The upright slide of a measuring machine carries the probe at its lower end and runs between air pads over a 1000 mm stroke. Two sets of pads, 480 mm apart, bear on all four faces of a 75 mm square; the lower set stands 309 to 1309 mm above the slide's lower end, pads of 50 mm run on the middle of two faces, and pairs of 32 mm pads run 20.5 mm either side of the middle on the others. End blocks sit at 0 and 1995 mm with M5 screws on a 60 mm square, four below and three above; a 30 mm cylinder and leads up to 25 mm from the axis pass inside. The balance allows this piece 14 kg, 0.1 N at a stylus 230 mm below it may shift the tip by 2 µm, and 20 are made a year.

Weight and stiffness pull against each other here. An aluminium tube with 8 mm walls weighs 12.2 kg; 12 mm walls would bring it to over 16 kg. With I = 1.72 million mm⁴ and the stylus 1539 mm below the lower pads, Fa²(a + L)/3EI gives 1.3 µm for 0.1 N. The pads' own give has still to be tested.

The profile is 6063-T6, sawn to 1995 mm, ground on its tracks and ends, hard anodised for wear, then lapped on its tracks. The anodised coat grows unevenly by a few µm, and the pads ride on only 6 µm of air.

The outside corners have a radius of only 1 mm. The 32 mm pads reach 36.5 mm from the middle, exactly where the flat ends. The bore is 59 mm square with 12 mm corner radii. These thicken the corners for the M5 threads, which would break into a sharp-cornered bore. The threads are 17 mm deep.

The part in CadQuery (millimetres):

```python
"""Ram. Its walls sink under 0.002 below a pad. Foot and top seat on its ground ends, on screws in the thick corners."""

import math
import cadquery as cq

RAM_W = 75
RAM_L = 1995
RAM_T = 8
RAM_R = 12
RAM_BOLTS = 60
THREADS = {5: 0.8}


def block(length, width, height, r):
    return cq.Workplane("XY").rect(length, width).extrude(height).edges("|Z").fillet(r)


def tapped(places, m, depth):
    """Blind threads, drilled three pitches deeper."""
    drill = round(m - THREADS[m] + 0.001, 1) / 2
    bottom = -depth - 3 * THREADS[m]
    tip = bottom - drill / math.tan(math.radians(59))
    hole = (
        cq.Workplane("XZ")
        .polyline([(0, 0), (m / 2, 0), (m / 2, -depth), (drill, -depth), (drill, bottom), (0, tip)])
        .close()
        .revolve(360, (0, 0), (0, 1))
        .val()
    )
    return places.eachpoint(lambda loc: hole.moved(loc), True)


RAM_SCREWS = cq.Workplane("XY").rarray(RAM_BOLTS, RAM_BOLTS, 2, 2)
FLAG_SCREWS = cq.Workplane("XY").pushPoints(
    [(i * RAM_BOLTS / 2, j * RAM_BOLTS / 2) for i, j in ((-1, -1), (-1, 1), (1, 1))]
)

result = (
    block(RAM_W, RAM_W, RAM_L, 1)
    .cut(block(RAM_W - 2 * RAM_T, RAM_W - 2 * RAM_T, RAM_L, RAM_R))
    .cut(tapped(RAM_SCREWS, 5, 17).rotate((0, 0, 0), (1, 0, 0), 180))
    .cut(tapped(FLAG_SCREWS, 5, 17).translate((0, 0, RAM_L)))
)
```
